Driven by an 18-tooth right-hand pinion, module 1.25, helix 12.4°, on 64 mm centres, this 82-tooth gear brings a 3,000 rpm motor down to 659 rpm and passes 14.5 Nm, 29 at peak, to its shaft. It is pressed on a 17.03 mm seat with a 5 × 12 mm key, has 15.5 mm along the shaft between a 35 mm thrust washer and a ball bearing, and turns in grease in a case of 56 mm radius. The unit it serves must be light, the shop cannot grind teeth, and 1,500 a year are wanted.

The tooth force is small, 3.18 Nm / 11.5 mm = 276 N at rated torque, but the teeth run fast and for long. I use 16MnCr5, hobbed and then case-hardened, and grind only the bore. The helix brings the teeth in gradually, which helps when flanks stay as hobbed.

The teeth are 14 mm wide. Between hub and rim I thin the body to a 6 mm web in the middle and drill six 16 mm holes through it, which saves mass where little force passes. The rim keeps about 6 mm under the roots, twice the tooth's height, and the web's corners have 2 mm radii.

The hub is 32 mm across, so its face stays within the 35 mm thrust washer. The 17 mm bore is a 0.03 mm press fit on the shaft, and the keyway is broached right through.

CAD program (CadQuery, mm):

```python
"""Helical gear."""

import math
import cadquery as cq


class Gear:
    def __init__(self, module, teeth, helix, shift, backlash, start, end):
        self.module = module
        self.teeth = teeth
        self.helix = helix
        self.shift = shift
        self.backlash = backlash
        self.start = start
        self.end = end


class Keyway:
    def __init__(self, width, depth, length, middle):
        self.width = width
        self.depth = depth
        self.length = length
        self.middle = middle


CENTRES = 64
HELIX = math.degrees(math.acos(1.25 * (18 + 82) / 2 / CENTRES))
HELICAL_GEAR = Gear(1.25, 82, -HELIX, 0, 0.08, 59.2, 73.2)
GEAR_BORE, GEAR_HUB_D, GEAR_RIM_D, GEAR_WEB, GEAR_WEB_CORNER = 17, 32, 90, 6, 2
GEAR_HOLE_D, GEAR_HOLE_R, GEAR_HOLES = 16, 30.5, 6
GEAR_KEY = Keyway(5, 3, 12, (HELICAL_GEAR.start + HELICAL_GEAR.end) / 2)  # DIN 6885


def polar(radius, angle):
    return radius * math.cos(math.radians(angle)), radius * math.sin(math.radians(angle))


def pitch_d(gear):
    return gear.module * gear.teeth / math.cos(math.radians(gear.helix))


def tip_d(gear):
    return pitch_d(gear) + 2 * gear.module * (gear.shift + 1)


def root_d(gear):
    return pitch_d(gear) + 2 * gear.module * (gear.shift - 1.25)


def twist(gear, length):
    return math.degrees(2 * length * math.tan(math.radians(gear.helix)) / pitch_d(gear))


def hub_keyway(key, bore):
    """How far a hub's keyway reaches from the axis."""
    return bore / 2 + key.width - key.depth + 0.3


def flank_points(gear, root_r, tip_r, steps=5):
    """One involute flank from root to tip, as (radius, angle from the tooth's middle)."""
    normal = math.radians(20)
    across = math.atan(math.tan(normal) / math.cos(math.radians(gear.helix)))
    base_r = pitch_d(gear) / 2 * math.cos(across)
    half = (math.pi / 2 + 2 * gear.shift * math.tan(normal)) / gear.teeth - gear.backlash / pitch_d(gear) + math.tan(across) - across
    first, last = (math.sqrt(max(r / base_r, 1) ** 2 - 1) for r in (root_r, tip_r))
    rolls = [math.sqrt(first ** 2 + (last ** 2 - first ** 2) * k / steps) for k in range(steps + 1)]
    return [(base_r * math.hypot(1, t), math.degrees(half - t + math.atan(t))) for t in rolls]


def tooth_outline(gear, root_r, tip_r, turn):
    """All the teeth across the gear's first face; one stands at the angle turn."""
    flank, step = flank_points(gear, root_r, tip_r), 360 / gear.teeth
    foot = flank[0][1]
    outline = cq.Workplane("XY", origin=(0, 0, gear.start))
    for k in range(gear.teeth):
        middle = turn + k * step
        outline = (
            outline
            .spline([polar(r, middle - a) for r, a in flank])
            .threePointArc(polar(tip_r, middle), polar(tip_r, middle + flank[-1][1]))
            .spline([polar(r, middle + a) for r, a in reversed(flank)])
            .threePointArc(polar(root_r, middle + step / 2), polar(root_r, middle + step - foot))
        )
    return outline.close()


def toothed(gear, turn=0):
    """The solid of an outer gear's teeth; in the middle of the first mesh one stands at the angle turn."""
    width = gear.end - gear.start
    outline = tooth_outline(gear, root_d(gear) / 2, tip_d(gear) / 2, turn - twist(gear, GEAR_KEY.middle - gear.start))
    return outline.twistExtrude(width, twist(gear, width))


start, end = HELICAL_GEAR.start, HELICAL_GEAR.end

bore = (
    cq.Workplane("XZ")
    .polyline([
        (0, start),
        (GEAR_BORE / 2 + 0.5, start),
        (GEAR_BORE / 2, start + 0.5),
        (GEAR_BORE / 2, end - 0.5),
        (GEAR_BORE / 2 + 0.5, end),
        (0, end),
    ])
    .close()
    .revolve(360, (0, 0, 0), (0, 1, 0))
)

recess = (
    cq.Workplane("XY", origin=(0, 0, start))
    .circle(GEAR_RIM_D / 2)
    .circle(GEAR_HUB_D / 2)
    .extrude((end - start - GEAR_WEB) / 2)
    .faces(">Z")
    .edges()
    .fillet(GEAR_WEB_CORNER)
)

holes = (
    cq.Workplane("XY", origin=(0, 0, start))
    .polarArray(GEAR_HOLE_R, 30, 360, GEAR_HOLES)
    .circle(GEAR_HOLE_D / 2)
    .extrude(end - start)
)

keyway = cq.Workplane("XY", origin=(0, 0, start)).box(
    hub_keyway(GEAR_KEY, GEAR_BORE), GEAR_KEY.width, end - start, centered=(False, True, False)
)

result = (
    toothed(HELICAL_GEAR)
    .cut(bore)
    .cut(recess)
    .cut(recess.mirror("XY", (0, 0, GEAR_KEY.middle)))
    .cut(holes)
    .cut(keyway)
)
```
